A cannon's barrel is a thin upright blade, 3 mm thick and 94 mm long, and too limp sideways. This part stiffens it from below.

Distances are ahead of the blade's root.
- The blade is 20 mm high up to 22.5 mm, and reaches down past this part there. Beyond that it is 12 mm high, with a rebate 3 mm deep for this part, up to 70.25 mm.
- The blade's tabs point down into this part: 4 mm long at 28 and 65 mm, and 10 mm long at 46.5 mm.
- M3 screws enter from below at 34 and 59 mm. Their nut pockets weaken the blade, so this part must carry bending past them.
- Load at the muzzle: 1.3 N up, down or sideways, where the servos give way, and the stretched band's steady 3 N toward the rear.
- Quantity: 1,000 a year.

Laid flat, even thin sheet is stiff sideways. A 12 x 3 mm blade has 27 mm⁴ in that direction. A 13 x 3 mm strip, less its slot, has about 540 mm⁴. I cut it from 3 mm MDF by laser, so it fills the rebate.

The rear end is a fork with a 3.25 mm slot, which straddles the deep root from 11 mm onward. The prongs, open at the rear, bend singly with only 29 mm⁴ each, so the 540 mm⁴ count from 22.75 mm on. Up to there the 20 mm high blade, with 45 mm⁴, carries most of the bending itself. At 43 mm, where bending has fallen to about half, the strip narrows to 9 mm. That still gives about 174 mm⁴.

The tab slots have only 0.05 mm of play along the barrel. A loose fit would let the blade bend at its nut pockets before this part took any load. An outer tab beyond each screw makes the support bridge both pockets.

CAD program (build123d, mm):

```python
"""Barrel support. The blade's root on y = 0; the fork at its rear end straddles the blade."""

from build123d import *

T = 3  # MDF
SLOT_PLAY = 0.25  # takes up the scatter of sheet and cut; the screws draw the joints tight
SLOT_W = T + SLOT_PLAY
LEAD_IN = 0.5  # on the blade's tabs; here only a margin for picking the step's outer corners
CORNER_R = 1.5
LONG_TAB = 10  # the blade's middle tab
M3_CLEAR = 3.4
BLADE_ROOT_L = 22.5
SUPPORT_FROM, SUPPORT_STEP, SUPPORT_TO = 11, 43, 70  # ahead of the blade's root
SUPPORT_W, SUPPORT_NOSE_W = 13, 9
SUPPORT_SCREWS = (34, 59)
SUPPORT_TAB, SUPPORT_TAB_GAP = 4, 4  # an outer tab stands this far beyond each screw, so that the support bridges the nuts' pockets
SUPPORT_TABS = ((SUPPORT_SCREWS[0] - SUPPORT_TAB_GAP - SUPPORT_TAB / 2, SUPPORT_TAB), (sum(SUPPORT_SCREWS) / 2, LONG_TAB),
                (SUPPORT_SCREWS[1] + SUPPORT_TAB_GAP + SUPPORT_TAB / 2, SUPPORT_TAB))  # middle, length
SUPPORT_PLAY = 0.05  # snug along the barrel: these tabs pass the bending load to the support, and would bear about 10 N up or down at the muzzle

rear = (Align.CENTER, Align.MAX)
with BuildPart() as support:
    with BuildSketch() as outline:
        with Locations((0, -SUPPORT_FROM)):
            Rectangle(SUPPORT_W, SUPPORT_STEP - SUPPORT_FROM, align=rear)
            Rectangle(SUPPORT_NOSE_W, SUPPORT_TO - SUPPORT_FROM, align=rear)
        fillet([v for v in outline.vertices().group_by(Axis.Y)[1] if abs(v.X) > SUPPORT_NOSE_W / 2 + LEAD_IN], CORNER_R)
        fillet(outline.vertices().group_by(Axis.Y)[0], CORNER_R)
        Rectangle(SLOT_W, BLADE_ROOT_L + SLOT_PLAY, align=rear, mode=Mode.SUBTRACT)
        for ahead, length in SUPPORT_TABS:
            with Locations((0, -ahead)):
                Rectangle(SLOT_W, length + SUPPORT_PLAY, mode=Mode.SUBTRACT)
        with Locations(*[(0, -ahead) for ahead in SUPPORT_SCREWS]):
            Circle(M3_CLEAR / 2, mode=Mode.SUBTRACT)
    extrude(amount=T)

result = support.part
```
